The lower end of a milling spindle needs a cover that keeps chips out of its bearing and presses an O-ring, 16 x 1.5 mm, against the bearing's outer ring. The cover seats on the floor of a round recess in the head, 32 mm across and 3 mm deep, where 1.1 mm is left for the O-ring. Through its middle turns the spindle's collar, 14 mm across, at up to 20,000 rpm; spanner flats on the collar begin 3.5 mm below the recess floor and must stay free. Two M3 threads in the motor above, 25 mm apart across the axis, are within reach, and their screws also have to hold the motor in the head. 2,000 are needed each year.

This is a flat ring under steady clamp load, with a fast shaft through it. Steel sheet keeps its shape under the screws, where plastic would creep and let the O-ring relax. A laser cuts it to size without tooling.

The outside is 31.8 mm, 0.1 mm clear all round in the recess. The 14.6 mm hole leaves 0.3 mm round the collar, small enough to stop most chips without touching. At 3.04 mm thick, the cover ends practically flush with the head and 0.46 mm short of the spanner flats.

The O-ring bears on plain sheet: it is 19 mm across, and the screw holes begin 10.8 mm from the axis. Countersunk screws leave nothing standing out near the spanner. The countersinks are 6.7 mm wide and come within 0.04 mm of the cover's edge, so their depth needs care.

The model, in CadQuery:

```python
"""Nose cover. Holds the O-ring under the nose bearing's outer ring, and keeps chips from the bearing.
Drawn upside down: z = 0 is the face on the recess floor, and the countersunk face, on top here, looks down in use."""

import cadquery as cq

CLEAR = {2: 2.4, 3: 3.4, 4: 4.5, 5: 5.5}  # ISO 273 medium
SUNK_HEAD = 2.24  # ISO 10642: head across, in diameters
CAN_SCREW_X = 12.5
COVER_D = 31.8
COVER_T = 3.04
COVER_HOLE = 14.6

cover = (
    cq.Workplane("XY")
    .circle(COVER_D / 2)
    .circle(COVER_HOLE / 2)
    .extrude(COVER_T)
    .faces(">Z")
    .workplane(origin=(0, 0, COVER_T))
    .pushPoints([(-CAN_SCREW_X, 0), (CAN_SCREW_X, 0)])
    .cskHole(CLEAR[3], SUNK_HEAD * 3, 90)
)

result = cover
```
